- Job: the load-bearing slab of a removable calcium sulphate floor panel, 300,000 a year.
- Datum: centre of the slab's underside, z up.
- Below: a 0.8 mm steel sheet, its upper face at z = −0.1, bonded rigidly to the slab to share the tension.
- Above: a floor covering, its underside at z = 27.1.
- Sides: four edge strips. Their inner faces stand 297.075 mm from the centre at z = 0 and lean outward by 3° going up.
- Bond lines are 0.1 mm thick on every face.
- Load: 3,560 N on a 25 mm square anywhere on top. The panel rests on its corners and on a rim about 8 mm wide.
- Neighbouring panels must lie level.
- Dry indoor air, 5 to 40 °C.
- The shop starts from flat board that it stocks.

The slab has to fill the space between its neighbours, because depth gives stiffness and every face is a glue face. I make it solid, 27 mm thick, with no pockets.

The material is calcium sulphate board, which does not burn and sands flat. MDF cuts more cleanly, but it burns, and it misses the job, which asks for a calcium sulphate panel. The shop must stock the calcium sulphate board before any slab is made. The board is brittle, and soft beside steel, so it depends on the rigid bond to the sheet below for much of its bending strength. At about 1,500 kg/m³ the slab weighs about 14.4 kg, against 7.2 kg in MDF.

The blank is sawn oversize and sanded to 27 ± 0.1 mm, which keeps neighbouring panels level. Its sides are cut at 3° after the covering is glued on, so both end in the same planes. That gives 593.95 mm square underneath and 596.8 mm on top, with 0.1 mm left for glue at each strip. Straight sides without inside corners suit a plain router pass, with a diamond-tipped cutter because the board is abrasive.

The model, in FreeCAD:

```python
"""Core. Solid slab of sanded calcium sulphate board; its sloped sides are cut with the covering already on it."""

import FreeCAD as App
import Part
from FreeCAD import Vector
from math import radians, tan

GRID = 600            # pedestal centres
HEIGHT = 30
JOINT = 0.2           # play between the trims of neighbours
SLOPE = 3             # the sides draw in toward the foot, so that the panel tilts out and leads itself back in
GLUE = 0.1            # each bond line
COVER_T = 2           # thickness
SHEET_T = 0.8         # takes the tension under a load
TRIM_T = 1.5          # thickness
LAND_STOCK = 0.2      # milled off the top of each glued-on trim: the upright land that meets a neighbour
SIDE = GRID - JOINT                                  # over the lands
DRAW_IN = tan(radians(SLOPE))
CORE_Z = SHEET_T + GLUE
COVER_Z = HEIGHT - COVER_T
CORE_T = COVER_Z - GLUE - CORE_Z
TRIM_H = HEIGHT - CORE_Z                             # flush with the core's underside and the walking face
LEAN = TRIM_H * DRAW_IN
FOOT_SIDE = SIDE + 2 * LAND_STOCK - 2 * LEAN         # over the trims' feet
CORE_SIDE = FOOT_SIDE - 2 * (TRIM_T + GLUE)          # at its underside
CORE_TOP_SIDE = CORE_SIDE + 2 * CORE_T * DRAW_IN


def square(side, z):
    h = side / 2
    return Part.makePolygon([
        Vector(-h, -h, z),
        Vector(h, -h, z),
        Vector(h, h, z),
        Vector(-h, h, z),
        Vector(-h, -h, z),
    ])


core = Part.makeLoft([square(CORE_SIDE, 0), square(CORE_TOP_SIDE, CORE_T)], True, True)

result = core
Part.show(result)
```
